We need 2,000 cylinder barrels a year for the air actuator of a small vacuum valve.

Distances run rearwards from the barrel's front face, which clamps the front cover's 46.9 mm brim to the bonnet:
- Bonnet: four M5 threads on a 40 mm square. Its air vent must stay open from 28 mm below the axis.
- Front cover: 39.9 mm plug with seal, to 5.5 mm; 32 mm nose, to 21.5 mm.
- Sealed 40 mm piston: sweeps 23 to 49 mm. It enters from the front.
- Rear cover: 31.9 x 5 mm with seal, inner face at 64.2 mm, a 27 mm post ahead, a DIN 472 32 mm circlip behind.
- On top: a 1/8 inch taper fitting for each chamber, 6.5 mm deep.
- On one side: a pilot valve on two M4 screws at 29 and 45 mm, reaching 6.8 mm in, height free.

Throttle both chambers to soften the landings; a stroke may take 0.5 s. Design for 7 bar, dry air and 120 °C bakes.

Two air ports, a pilot valve and four long screws must share one pressure-tight barrel. At 73 mm each, 2,000 barrels use about 150 m of section, so I extrude 6063, then saw, bore, hone and anodise it.

The section is 52 mm square, which leaves 1.25 mm outside the screw heads' counterbores. Its top would be only 6 mm thick over the bore, too thin for the fittings, so a ridge rises to 31 mm from the axis.

The bore is 40 mm, with a hone run-out beyond the piston's sweep. At 57 mm it steps to 29 mm, which clears the post and leaves metal for a rear port 12.8 mm deep.

Both ports are blind, with a 1.4 mm orifice as throttle; stroke time is to be tested. The rear orifice sits 3 mm ahead of its port's centre, to open in front of the rear cover.

The M4 holes are 14 mm below the axis, where the wall is 11.7 mm. On the centreline, their 7.9 mm depth would break into the bore.

Conical mouths lead the seals in.

CAD program (CadQuery, mm):

```python
"""Barrel. Its front face is z = 0, its rear lies at -z and its ports face +y."""

from math import radians, tan
import cadquery as cq

LEAD_IN = 1.5
LEAD_ANGLE = 20
SEAM = 0.5
M5_CLEAR = 5.5
M5_SINK_D = 9.5
BARREL_W, BARREL_L, BARREL_CORNER, BARREL_R = 52, 73, 2.5, 0.4
RIDGE_W, RIDGE_TOP, RIDGE_CORNER = 20, 31, 2.5
RIB_W, FLUTE_W, FLUTE_DEEP = 3, 10, 1
AIR_PORTS = (10.5, 65)  # from the bonnet: rod side, rear
G18, G18_PITCH = 9.73, 0.907  # 1/8 inch pipe thread
AIR_TAP, AIR_DEEP = (8.8, 10.8), (10.2, 12.8)  # ISO 7-1 Rp 1/8, blind, with at least 7.4 of full thread
ORIFICE_D, ORIFICE_AT = 1.4, (AIR_PORTS[0], 62)  # throttles, to soften the piston's landings
BORE = 40
BORE_L = 57
CORE_BORE = 29
REAR_D = 32
REAR_COVER_T = 5
HONED_L, RUN_OUT_D, RUN_OUT_W = 53.5, 41, 3
CLIP_GROOVE = 33.7
CLIP_SLOT = 1.3
CLIP_EDGE = 2.6
TIE_SQUARE = 40
TIE_SINK = 8.5
PILOT_AT = 37
PILOT_DROP = 2
MOUNT_SPAN = 16
MOUNT_DROP = 12
MOUNT_D = 4
MOUNT_TAP = 7.9
LEAD_RISE = LEAD_IN * tan(radians(LEAD_ANGLE))
REAR_SEAT = CLIP_EDGE + CLIP_SLOT + REAR_COVER_T


def barrel_body():
    """The extrusion: a square with a ridge for the ports and twin flutes in the other sides."""
    ridge = (
        cq.Workplane("XY")
        .center(0, RIDGE_TOP / 2)
        .rect(RIDGE_W, RIDGE_TOP)
        .extrude(-BARREL_L)
        .edges("|Z and >Y")
        .chamfer(RIDGE_CORNER)
    )
    pitch = RIB_W + FLUTE_W
    side_flutes = (
        cq.Workplane("XY")
        .rarray(BARREL_W, pitch, 2, 2)
        .rect(2 * FLUTE_DEEP, FLUTE_W)
        .extrude(-BARREL_L)
    )
    bottom_flutes = (
        cq.Workplane("XY")
        .pushPoints([(-pitch / 2, -BARREL_W / 2), (pitch / 2, -BARREL_W / 2)])
        .rect(FLUTE_W, 2 * FLUTE_DEEP)
        .extrude(-BARREL_L)
    )
    return (
        cq.Workplane("XY")
        .rect(BARREL_W, BARREL_W)
        .extrude(-BARREL_L)
        .edges("|Z")
        .chamfer(BARREL_CORNER)
        .union(ridge)
        .cut(side_flutes)
        .cut(bottom_flutes)
        .edges("|Z")
        .fillet(BARREL_R)
    )


def barrel_bore():
    """The stepped bore, with a cone at each mouth that a seal enters."""
    groove_top = CLIP_EDGE + CLIP_SLOT - BARREL_L
    return (
        cq.Workplane("XZ")
        .polyline([
            (0, 0),
            (BORE / 2 + LEAD_RISE, 0),
            (BORE / 2, -LEAD_IN),
            # run-out for the hone
            (BORE / 2, -HONED_L),
            (RUN_OUT_D / 2, -HONED_L),
            (RUN_OUT_D / 2, -HONED_L - RUN_OUT_W),
            (BORE / 2, -HONED_L - RUN_OUT_W),
            (BORE / 2, -BORE_L),
            (CORE_BORE / 2, -BORE_L),
            (CORE_BORE / 2, REAR_SEAT - BARREL_L),
            (REAR_D / 2, REAR_SEAT - BARREL_L),
            # the rear cover's O-ring passes this edge
            (REAR_D / 2, groove_top + SEAM),
            (REAR_D / 2 + SEAM, groove_top),
            (CLIP_GROOVE / 2, groove_top),
            (CLIP_GROOVE / 2, CLIP_EDGE - BARREL_L),
            (REAR_D / 2, CLIP_EDGE - BARREL_L),
            (REAR_D / 2, LEAD_IN - BARREL_L),
            (REAR_D / 2 + LEAD_RISE, -BARREL_L),
            (0, -BARREL_L),
        ])
        .close()
        .revolve(360, (0, 0, 0), (0, 1, 0))
    )


barrel = (
    barrel_body()
    .cut(barrel_bore())
    .faces("<Z")
    .workplane(origin=(0, 0, -BARREL_L))
    .rarray(TIE_SQUARE, TIE_SQUARE, 2, 2)
    .cboreHole(M5_CLEAR, M5_SINK_D, TIE_SINK)
)

for port, tapped, deep, orifice in zip(AIR_PORTS, AIR_TAP, AIR_DEEP, ORIFICE_AT):
    barrel = (
        barrel.faces(">Y")
        .workplane(origin=(0, RIDGE_TOP, -port))
        .cboreHole(round(G18 - G18_PITCH, 1), G18, tapped, deep)
    )
    throttle = (
        cq.Workplane("XZ", origin=(0, RIDGE_TOP, -orifice))
        .circle(ORIFICE_D / 2)
        .extrude(RIDGE_TOP)
    )
    barrel = barrel.cut(throttle)

mounts = (
    cq.Workplane("YZ", origin=(-BARREL_W / 2, -PILOT_DROP - MOUNT_DROP, -PILOT_AT))
    .rarray(1, MOUNT_SPAN, 1, 2)
    .circle(MOUNT_D / 2)
    .extrude(MOUNT_TAP)
)

result = barrel.cut(mounts)
```
